- A hollow bend that carries a robot's forearm from the output of its elbow joint.
- Datum: the point where the elbow's axis (z) and the forearm's axis (x) cross at 90°.
- Elbow output: flange face at z = 55.8 mm, with a Ø105.95 spigot pointing into this part's end; outside flush with Ø116.
- Forearm: flange face at x = 68 mm, with a Ø85.95 spigot; outside flush with Ø96.
- Both spigots have ten radial M4 threads, 5 mm from their face, the first at 18° from x at the elbow and from z at the forearm. Rubber rings 12 mm wide cover the screws.
- Supply and data wires run through from one end to the other.
- Load: up to 239 N m, when the joint's brake slips.
- Workshop use, with knocks; 0 to 40 °C.
- 4,000 a year.

A bent hollow that narrows from Ø116 to Ø96 can't release a solid steel core. I cast it in A356 round a bent sand core, then turn both ends, drill and paint. The turned ends are masked for this: the spigots have only 0.025 mm of play on the radius, less than a coat of paint.

The wall is 4.5 mm in the bend. Near the narrow end, 239 N m in bending gives about 239,000/(π × 46² × 4.5) = 8 MPa, so strength doesn't set it; the wall is for sound casting, stiffness and knocks.

At both ends the wall grows to 7 mm. This leaves a ledge 2 mm wide inside each screw ring, on which the spigot's face rests. The rings are 4.3 mm thick and 11.5 mm long, with ten countersunk holes each. The holes lie 4.9 mm from the ledge, 0.1 mm short of the threads, so the screws draw the spigot home.

The rings are 0.7 mm smaller in radius than the body, as a seat for the rubber rings.

CAD program (CadQuery, mm):

```python
"""Elbow counterpart."""

import math
import cadquery as cq

UPPER_OFFSET, FORE_OFFSET = 137.8, 7  # the two tubes, sideways from the base axis
LEAD = 0.5
SEAM = 0.5
BAND_SEAT = 0.7
SUNK = 0.2  # a countersunk head below a round face
CLEAR = 4.5
SINK = 2.24  # ISO 10642 head, in diameters

# Round sizes are radii.
OUT, BAND, M, RIM_N = 63, 12, 4, 10
LARGE_R, LARGE_SPIGOT = 58, 53
MEDIUM_R, MEDIUM_SPIGOT = 48, 43  # the forearm's coupling
ELBOW_RISE, ELBOW_RUN = UPPER_OFFSET - FORE_OFFSET - OUT - BAND, 68
ELBOW_WALL, ELBOW_END_WALL = 4.5, 7

# The countersinks lie against the shoulder, away from the ring's free edge.
SCREW_LINE = round(SINK * M / 2 + SUNK + 0.25, 1)


def rim(r, spigot):
    """The screw ring, from the outer shoulder to the shoulder that the spigot stops on"""
    seat, end = r - BAND_SEAT, BAND - SEAM
    ring = (
        cq.Workplane("XZ")
        .polyline([(seat, 0), (seat, end), (spigot + LEAD, end), (spigot, end - LEAD), (spigot, 0)])
        .close()
        .revolve(360, (0, 0), (0, 1))
    )
    hole_r, sink_r = CLEAR / 2, SINK * M / 2 + SUNK
    top, bottom = seat + 1, spigot - 0.5
    screw = (
        cq.Workplane("XZ", origin=(0, 0, SCREW_LINE))
        .polyline([(top, 0), (top, sink_r + 1), (seat - sink_r + hole_r, hole_r), (bottom, hole_r), (bottom, 0)])
        .close()
        .revolve(360, (0, 0), (1, 0))
    )
    for k in range(RIM_N):
        ring = ring.cut(screw.rotate((0, 0, 0), (0, 0, 1), (k + 0.5) * 360 / RIM_N))
    return ring


def elbow_body(hollow=False):
    """The bend from the elbow joint's diameter down to the forearm's, or the room inside it."""
    corner = cq.Vector(ELBOW_RUN, 0, ELBOW_RISE)
    sections = []
    for angle in (0, 18, 36, 54, 72, 90):
        c, s = math.cos(math.radians(angle)), math.sin(math.radians(angle))
        wall = ELBOW_WALL if 0 < angle < 90 else ELBOW_END_WALL
        inner = corner - cq.Vector((ELBOW_RUN - LARGE_R) * c, 0, (ELBOW_RISE - MEDIUM_R) * s)
        outer = corner - cq.Vector((ELBOW_RUN + LARGE_R) * c, 0, (ELBOW_RISE + MEDIUM_R) * s)
        across = inner - outer
        plane = cq.Plane((inner + outer) * 0.5, across, across.cross(cq.Vector(0, 1, 0)))
        sections.append(cq.Workplane(plane).circle(across.Length / 2 - wall * hollow).val())
    return cq.Workplane(obj=cq.Solid.makeLoft(sections))


elbow = (
    elbow_body()
    .cut(elbow_body(hollow=True))
    .union(rim(LARGE_R, LARGE_SPIGOT).translate((0, 0, ELBOW_RISE)))
    .union(rim(MEDIUM_R, MEDIUM_SPIGOT).rotate((0, 0, 0), (0, 1, 0), 90).translate((ELBOW_RUN, 0, 0)))
)

result = elbow
```
